A turntable needs one home position per turn, read by a slotted optical switch. Design the part that turns with the shaft and works the switch.

From the shaft's axis: the shaft is 10 mm across, with a flat 4 mm from the axis. The switch's slot opens toward the shaft and reaches from 31 to 39 mm radius. It is 5 mm high, and its middle lies 0.75 mm above the upper end of the belt pulley on which the part stands. A wave spring washer, 10.2 × 16 mm, presses on the part from above with 30 N.

The table turns at up to 150 rpm and may stop anywhere. The part must not foul the switch, and it has to go on from the shaft's end. The place is dry and closed. 300 pieces a year.

The switch should see metal all round except at one narrow place, whose edge is home. That makes a flat disc with one notch, laser-cut from 1.5 mm 304 with no bending.

- At 1.5 mm thick its middle lies 0.75 mm above the pulley, the height of the slot's middle. It leaves 1.75 mm above and below.
- The 36 mm radius reaches 5 mm into the slot and stops 3 mm short of its end.
- The notch is 5 mm deep, so it is open over the whole engaged depth, and 4° wide, about 2.3 mm at mid-depth.
- The 10.2 mm hole has a flat 4.1 mm from its centre, which keys the disc to the shaft with 0.1 mm of play. The washer's 30 N then holds it by friction, so the play does not shift home in use.

The model, in CadQuery:

```python
"""Table disc."""

import math
import cadquery as cq

SHEET = 1.5


def polar(radius, angle, centre=(0, 0)):
    return centre[0] + radius * math.cos(math.radians(angle)), centre[1] + radius * math.sin(math.radians(angle))


TABLE_BEARING = (10, 26, 8)
FLAT = 1
DISC_R = 36
DISC_NOTCH = 5
TABLE_NOTCH = 4

bearing = TABLE_BEARING
notch = TABLE_NOTCH

wedge = (
    cq.Workplane("XY")
    .polyline([(0, 0), polar(2 * DISC_R, 0), polar(2 * DISC_R, notch)])
    .close()
    .extrude(SHEET)
)
core = cq.Workplane("XY").circle(DISC_R - DISC_NOTCH).extrude(SHEET)
bore = cq.Workplane("XY").circle(bearing[0] / 2 + 0.1).extrude(SHEET)
flat = (
    cq.Workplane("XY")
    .center(0, bearing[0] / 2 + 0.1)
    .rect(bearing[0], 2 * FLAT)
    .extrude(SHEET)
)

disc = (
    cq.Workplane("XY")
    .circle(DISC_R)
    .extrude(SHEET)
    .cut(wedge)
    .union(core)
    .cut(bore)
    .union(flat)
)

result = disc
```
